- Job: the right upper rail of a tracked mower's frame. It carries the pivots of the deck lift and one front foot of the top guard.
- Datum: the rail's front, outer, top corner. Sizes run rearward, inward and down.
- Outer face: welded to a 6 mm side plate that starts 256 mm back.
- Front: joins a cross tube 25 wide and 50 high at a right angle, tops flush.
- Two 16 mm pivot pins pass crosswise 84 and 409 mm back, 35 mm down. The crank hubs they carry start 28 mm inward and are centred 44 mm inward.
- Two vertical M8 bolts hold the guard foot, 36 and 61 mm back, 12.5 mm inward.
- A motor's 100 mm flange lies on the side plate's inner face, its axis 524 mm back and 53 mm down.
- Load: up to 2.5 kN on one pin if the lift stalls.
- Outdoors, wet. 500 a year.

The pins overhang inward, so the rail needs two walls well apart. A 25 × 50 × 2 mm S235 tube gives that and matches the cross tube.

With the load centred 44 mm inward, the inner wall takes about 1.86 times the pin load. That is 4.7 kN on 16 × 2 mm, or about 145 MPa.

The tube is sawn, with a 45 degree mitre at the front that closes the corner with the cross tube. It is 451 mm long on its outer side and stops 23 mm short of the motor's flange.

The pivot holes are 16.2 mm. They are drilled after welding, in line across the frame, because weld shrinkage would throw earlier holes out of line. The foot bolts pass 9 mm holes in the lower wall and 12.5 mm holes in the upper one. The larger holes admit a sleeve that stands on the lower wall, so the bolts don't crush the tube. Powder coat keeps off rust.

The model, in OpenSCAD:

```openscad
// Right rail. The origin is in the middle of the front mitre, 12.5 behind, 12.5 inward of and 25 below the brief's corner; x points outward, y forward and z up.

$fn = 96;
eps = 0.1;

CLEAR_8 = 9;  // clearance hole
RAIL_W = 25;
RAIL_H = 50;
TUBE_WALL = 2;
TUBE_R = 3;
RAIL_TOP = 395;
RAIL_REAR = -45;
FRONT = 406;
RAIL_Z = RAIL_TOP - RAIL_H / 2;
FRONT_FOOT_BOLTS = [345, 370];
FOOT_SLEEVE_D = 12;
PIVOT_Y = 322;
PIVOT_Z = 360;
TIE_L = 325;
PIN_D = 16;
PIVOTS = [PIVOT_Y, PIVOT_Y - TIE_L];

module rounded_rect(w, h, r) {
    offset(r = r)
        square([w - 2 * r, h - 2 * r], center = true);
}

// Cold-formed steel tube, lying along y, from y = 0 backward.
module box_tube(w, h, length) {
    rotate([90, 0, 0])
        linear_extrude(length)
            difference() {
                rounded_rect(w, h, TUBE_R);
                rounded_rect(w - 2 * TUBE_WALL, h - 2 * TUBE_WALL, TUBE_R - TUBE_WALL);
            }
}

side = 1;

corner = FRONT - RAIL_W / 2;

difference() {
    translate([0, RAIL_W, 0])
        box_tube(RAIL_W, RAIL_H, corner - RAIL_REAR + RAIL_W);

    // front mitre
    rotate([0, 0, side * 45])
        translate([-2 * RAIL_W, 0, -RAIL_H])
            cube([4 * RAIL_W, 2 * RAIL_W, 2 * RAIL_H]);

    // pivot pins
    for (y = PIVOTS)
        translate([0, y - corner, PIVOT_Z - RAIL_Z])
            rotate([0, 90, 0])
                cylinder(r = PIN_D / 2 + 0.1, h = 2 * RAIL_W, center = true);

    // front foot bolts, with their sleeves let in from the top
    for (y = FRONT_FOOT_BOLTS)
        translate([0, y - corner, 0]) {
            cylinder(d = CLEAR_8, h = RAIL_H + 2 * eps, center = true);
            cylinder(r = FOOT_SLEEVE_D / 2 + 0.25, h = RAIL_H);
        }
}
```
